A child turns the robot's arms by hand, and they should stay there. Design the arm for both shoulders.

- Shoulder: a round collar in two halves that are screwed together round the arm. Bore 3.7 mm, 3.2 mm long from its outer to its inner face.
- Behind the inner face, a space 7 mm across and 2 mm deep is free.
- The arm turns all round, any number of times.
- It may reach 30 mm out from the collar's face.
- Look: a robot's arm with the elbow bent square and an open claw. One arm is shown raised, the other hanging.
- 90 N pull outward must neither tear it nor draw it out.
- It must not jab or break in a fall from 0.93 m.
- Quantity: 400,000 a year, two per toy; tooling cost matters.

Soft TPU answers the fall and the jab, and it can rub in the collar without a spring. The arm is one solid moulding, alike on both faces of the plane of its bend. Turned half round in the other shoulder, the same piece is a raised arm or a hanging one, so one tool serves both sides.

A 3.6 mm peg runs in the 3.7 mm bore. Two small nubs on it stand 0.25 mm into the collar's wall and are squeezed when the halves close; that friction holds the arm. A flange 6 mm across and 1.6 mm thick behind the collar takes the pull. At 90 N the peg sees 90 / 10.2 = 8.8 MPa, and the forearm's 3.4 mm end 9.9 MPa.

The upper arm is 16 mm long and the forearm 9.4 mm, with a 5.6 mm disc as elbow. The claw is 4.8 mm deep with edges rounded to 0.4 mm. The arm ends 20.3 mm from the collar along its axis. The mould parts in the plane of the bend, and the gate hides on the flange.

The part in CadQuery (millimetres):

```python
"""Arm."""

from math import cos, radians, sin
import cadquery as cq

BOTH = (1, -1)
play, lead_in = 0.1, 0.3
fit = 0.2  # clearance across a seat, twice what a moulding strays
arm_peg_d, arm_flange_d, arm_flange, bearing_length = 3.6, 6, 1.6, 3.2  # for a pull of 90 N
arm_flange_x = -bearing_length - fit
nub_d, nub_squeeze = 1.4, 0.25  # two nubs on each peg rub in the collar
upper_arm_length, upper_arm_angle, upper_arm_root_d, upper_arm_tip_d = 16, 7.5, 4.7, 3.7
elbow_d, elbow_width, elbow_dish_d, elbow_dish = 5.6, 5.6, 3.6, 0.7
forearm_length, forearm_angle, forearm_root_d, forearm_tip_d = 9.4, 90, 3.7, 3.4
claw_angle, claw_offset, claw_depth, arm_edge = 104, 0.6, 4.8, 0.4
claw_outside, claw_inside = (5, 6.1), (2.9, 3.7)  # half axes


def polar(length, angle):
    return cq.Vector(length * cos(radians(angle)), length * sin(radians(angle)), 0)


def crosswise(y, z, d, start, end):
    """A cylinder along X."""
    return cq.Workplane("YZ", origin=(min(start, end), y, z)).circle(d / 2).extrude(abs(end - start))


def make_arm():
    """One moulding for both sides: turned half round on its peg, the raised arm is the hanging one."""
    elbow = polar(upper_arm_length, upper_arm_angle)
    wrist = elbow + polar(forearm_length, forearm_angle)
    tips = wrist + polar((claw_outside[1] + claw_inside[1]) / 2, claw_angle) + polar(claw_offset, claw_angle - 90)

    # half an elliptical ring, its local X pointing back to the wrist
    (outer_y, outer_x), (inner_y, inner_x) = claw_outside, claw_inside
    claw = (
        cq.Workplane(cq.Plane(tips, polar(1, claw_angle + 180), cq.Vector(0, 0, 1)))
        .ellipseArc(outer_x, outer_y, 270, 360, startAtCurrent=False)
        .moveTo(0, 0)
        .ellipseArc(outer_x, outer_y, 0, 90, startAtCurrent=False)
        .moveTo(0, outer_y)
        .lineTo(0, inner_y)
        .moveTo(0, 0)
        .ellipseArc(inner_x, inner_y, 0, 90, startAtCurrent=False)
        .moveTo(0, 0)
        .ellipseArc(inner_x, inner_y, 270, 360, startAtCurrent=False)
        .moveTo(0, -inner_y)
        .lineTo(0, -outer_y)
        .wire()
        .extrude(claw_depth / 2)
    )
    claw = claw.union(claw.mirror("XY")).edges().fillet(arm_edge)

    disc = (
        cq.Workplane("XY", origin=(0, 0, -elbow_width / 2))
        .circle(elbow_d / 2)
        .extrude(elbow_width)
        .edges("%CIRCLE")
        .fillet(arm_edge)
    )
    for way in BOTH:
        dish = cq.Solid.makeCone(
            elbow_dish_d / 2,
            elbow_dish_d / 2 - 2 * play,
            elbow_dish,
            cq.Vector(0, 0, way * elbow_width / 2),
            cq.Vector(0, 0, -way),
        )
        disc = disc.cut(cq.Workplane(obj=dish))

    upper_arm = cq.Solid.makeCone(
        upper_arm_root_d / 2, upper_arm_tip_d / 2, upper_arm_length, cq.Vector(0, 0, 0), elbow
    )
    forearm = cq.Solid.makeCone(
        forearm_root_d / 2, forearm_tip_d / 2, forearm_length, elbow, wrist - elbow
    )
    nubs = (
        cq.Workplane("XY")
        .pushPoints([(-bearing_length / 2, 0, way * ((arm_peg_d + play - nub_d) / 2 + nub_squeeze)) for way in BOTH])
        .sphere(nub_d / 2)
    )
    return (
        cq.Workplane(obj=upper_arm)
        .cut(crosswise(0, 0, 2 * arm_flange_d, -arm_flange_d, fit))
        .union(crosswise(0, 0, arm_peg_d, arm_flange_x, 2 * lead_in))
        .union(crosswise(0, 0, arm_flange_d, arm_flange_x - arm_flange, arm_flange_x))
        .union(nubs)
        .union(cq.Workplane(obj=forearm))
        .union(disc.translate(elbow))
        .union(claw)
    )


result = make_arm()
```
